Motors leave the factory with open cable sockets. This part protects the largest one until the machine builder plugs in the cable.

- Socket: round metal barrel with an outside thread of 38.1 mm, threaded over the last 14 mm before its mouth. A 44.5 mm square flange lies 19 mm behind the mouth.
- Pushed on and pulled off by hand, without turning and without tools.
- Must stay on through transport and handling, and must not scratch or clog the thread.
- Keeps dust and paint mist out; it need not be watertight.
- Easy to see, so that nobody forgets it.
- 6,000 a year, thrown away or reused by the customer.

Holding on a thread without turning calls for something that stretches, so the cap is moulded in soft TPE, coloured red to be noticed. It is stripped off its core and needs no slides.

The skirt is 13 mm long, which covers all but the last millimetre of the thread and stays clear of the flange. At its open end it measures 38.1 mm, so it starts easily. Toward the closed end it narrows by 2.5 %, or about 0.95 mm, and grips harder the further it is pushed.

The end is 1 mm thick and the skirt 0.85 mm at its mouth, growing to about 1.5 mm, thin enough to stretch by hand. A rim at the closed end stands out 1.6 mm all round, for fingernails to pull on. At 43.3 mm across it stays within the flange's width.

The part in OpenSCAD (millimetres):

```openscad
// Power dust cap.

$fn = 96;

thread = 38.1;  // MIL-DTL-5015 box socket, size 24, 1 1/2-18 UNEF
dust_cap_l = 14;
dust_cap_wall = 1;
dust_cap_rim = 1.6;
dust_cap_grip = 0.025;  // share by which a cap's bottom is under its thread's size

r = thread / 2;
skirt = dust_cap_wall - dust_cap_l;
outer = r + dust_cap_wall;

// A half section (r, z), revolved about Z
rotate_extrude()
    polygon([
        [0, 0],
        [r * (1 - dust_cap_grip), 0],
        [r, skirt],
        [outer - 0.15, skirt],
        [outer, -1.5],
        [outer + dust_cap_rim, 0.2],
        [outer + dust_cap_rim - 0.03, dust_cap_wall],
        [0, dust_cap_wall]
    ]);
```
